Two of these per robot, 2,000 a year, hold cables at places where they start to move. In the first place the datum is the midpoint between two M5 threads, 42 mm apart on a flat pad that ends 28 mm from it; a 33 mm harness rises square to the pad, 98 mm from the midpoint in the threads' line, and must be held within 5 mm of there by a bought clamp whose foot, with one M5 thread, stands 26 mm from the harness's axis. In the second place, on a full flat plate with the same threads, a 13 mm conduit is tied down about 36 mm over the plate. Allow 50 N of weight and drag, in wet surroundings.

Both places need an upright face at the end of a foot, so one bent angle serves both. It is laser-cut from 3.04 mm mild steel, bent once with an inside radius of one thickness, tumbled and zinc plated.

The foot is 108 mm long and 30 wide, with two 5.5 mm holes. The upright's outer face stands 76 mm from their midpoint. With the clamp's 26 mm, the harness lies at 102 mm, 4 mm off its ideal line. The foot reaches out past the pad's edge; 50 N at 74 mm gives 3.7 N m and 80 MPa, a third of the yield stress.

The upright is 58 mm high, with slots of 10 x 5.5 mm at 22 and 50 mm. The lower one takes the clamp's screw and lets it shift sideways. A cable tie through both holds the conduit at 36 mm.

The part in FreeCAD (millimetres):

```python
"""Harness bracket."""

import math
import FreeCAD as App
import Part
from FreeCAD import Vector

CLEAR = {3: 3.4, 4: 4.5, 5: 5.5, 6: 6.6, 8: 9, 10: 11, 12: 13.5, 16: 17.5, 20: 21, 24: 28}
PX = Vector(1, 0, 0)
PY = Vector(0, 1, 0)
PZ = Vector(0, 0, 1)
SIDES = (-1, 1)  # left, right


def polar(radius, angle, x=0, y=0):
    return x + radius * math.cos(math.radians(angle)), y + radius * math.sin(math.radians(angle))


BRACKET_PITCH = 42
HARNESS_DROP = 76


def slot_of(x, y, z, length, width):
    """The face of a slot along x, square to the y axis, centred on (x, y, z)."""
    r = width / 2
    left, right = [x + end * (length - width) / 2 for end in SIDES]
    return Part.Face(Part.Wire([
        Part.LineSegment(Vector(left, y, z - r), Vector(right, y, z - r)).toShape(),
        Part.Arc(Vector(right, y, z - r), Vector(right + r, y, z), Vector(right, y, z + r)).toShape(),
        Part.LineSegment(Vector(right, y, z + r), Vector(left, y, z + r)).toShape(),
        Part.Arc(Vector(left, y, z + r), Vector(left - r, y, z), Vector(left, y, z - r)).toShape(),
    ]))


THIN = 3.04
BRACKET_WIDTH, BRACKET_LEG, BRACKET_TOE = 30, 58, 32


def angle_section(leg_a, leg_b, thickness, bend=1):
    """A right-angle bend with its heel at the origin and an inside radius of so many thicknesses."""
    inside, outside = bend * thickness, (bend + 1) * thickness
    a = Vector(0, outside, 0)
    b = Vector(0, leg_a, 0)
    c = Vector(0, leg_a, thickness)
    d = Vector(0, outside, thickness)
    e = Vector(0, thickness, outside)
    f = Vector(0, thickness, leg_b)
    g = Vector(0, 0, leg_b)
    h = Vector(0, 0, outside)
    return Part.Face(Part.Wire([
        Part.LineSegment(a, b).toShape(),
        Part.LineSegment(b, c).toShape(),
        Part.LineSegment(c, d).toShape(),
        Part.Arc(d, Vector(0, *polar(inside, 225, outside, outside)), e).toShape(),
        Part.LineSegment(e, f).toShape(),
        Part.LineSegment(f, g).toShape(),
        Part.LineSegment(g, h).toShape(),
        Part.Arc(h, Vector(0, *polar(outside, 225, outside, outside)), a).toShape(),
    ]))


BRACKET_HOLES, TIE_SLOTS, TIE_SLOT = [(0, s * BRACKET_PITCH / 2) for s in SIDES], (22, 50), (10, 5.5)
drop = HARNESS_DROP
hole = CLEAR[5]
thickness = THIN

section = angle_section(drop + BRACKET_TOE, BRACKET_LEG, thickness)
angle = section.translated(Vector(-BRACKET_WIDTH / 2, -drop, 0)).extrude(PX * BRACKET_WIDTH)

screws = [Part.makeCylinder(hole / 2, thickness + 2, Vector(x, y, -1), PZ) for x, y in BRACKET_HOLES]
ties = [slot_of(0, -drop - 1, z, *TIE_SLOT).extrude(PY * (thickness + 2)) for z in TIE_SLOTS]

result = angle.cut(screws + ties)
Part.show(result)
```
